This part joins a 2.4 kg acoustic screen to a microphone stand. Heights are from the underside of the screen's 3 mm mild steel mounting plate.

- Below: a 3/8"-16 UNC male stud whose shoulder or lock nut tightens against the part. At least 10 mm of thread must engage.
- Plate: an 11.2 mm hole, opened at 45° to 14.2 mm at its top face.
- A rail lies flat on the plate at +3 mm, so nothing may stand above that.
- On the same axis, an M3 x 10 screw (head 5.6 mm across, 2.4 mm high) goes up through the part and the rail into a rod that starts at +4.2 mm and is tapped 8 mm deep. It needs 5 mm of thread there, and its head must stay clear of the stud's thread.
- Load: 7.6 N m of bending at the plate's underside.
- Indoors, handled with damp hands.
- 3,000 a year.

The part has to hold a stud and, above it, the head of a hidden screw, and pass 7.6 N m into a thin plate. I turn it from S235 bar, which welds well, and nickel plate it after welding.

The body is 15 mm across, which leaves 2.7 mm of wall round the thread, and 14.5 mm long, enough for 13 mm of thread. An 8 mm bore, the tapping size, runs on to 15.5 mm. The M3 head sits on its floor, just beyond the thread, and the screw enters the rod by 6.8 mm.

An 11 mm spigot locates in the plate and ends flush with its top. Its 1.5 mm bevel and the plate's form a V, so the weld bead can stay below the rail.

The weakest section is the spigot's root, 11 mm outside and 8 mm inside: 7,600 N mm / 94 mm³ = 81 MPa, against a yield of 235 MPa.

CAD program (OpenSCAD, mm):

```openscad
// Socket. z = 0 is its lower face, and the plate's underside is at z = 14.5.

$fn = 96;

M3_CLEAR = 3.4;
SADDLE_T = 3;
SOCKET_D = 15;
SOCKET_L = 14.5;
SOCKET_EDGE = 1.2;
SOCKET_THREAD = 3 / 8 * 25.4;
THREAD_L = 13;
BORE_D = 8;
BORE_L = 15.5;
SPIGOT_D = 11;
WELD_BEVEL = 1.5;

eps = 0.01;

module body() {
    top = SOCKET_L + SADDLE_T;
    edge_steps = $fn / 4;

    rotate_extrude()
        polygon(concat(
            [[0, 0]],
            [for (i = [0 : edge_steps])
                let (a = -90 + 90 * i / edge_steps)
                [SOCKET_D / 2 - SOCKET_EDGE + SOCKET_EDGE * cos(a),
                 SOCKET_EDGE + SOCKET_EDGE * sin(a)]],
            [
                [SOCKET_D / 2, SOCKET_L],
                [SPIGOT_D / 2, SOCKET_L],
                [SPIGOT_D / 2, top - WELD_BEVEL],
                [SPIGOT_D / 2 - WELD_BEVEL, top],
                [0, top]
            ]
        ));
}

module socket() {
    difference() {
        body();

        // the M3 screw's head seats on the bore's floor, beyond the thread
        translate([0, 0, -eps])
            cylinder(d = SOCKET_THREAD, h = THREAD_L + eps);
        translate([0, 0, -eps])
            cylinder(d = BORE_D, h = BORE_L + eps);
        translate([0, 0, -eps])
            cylinder(d = M3_CLEAR, h = SOCKET_L + SADDLE_T + 2 * eps);
    }
}

socket();
```
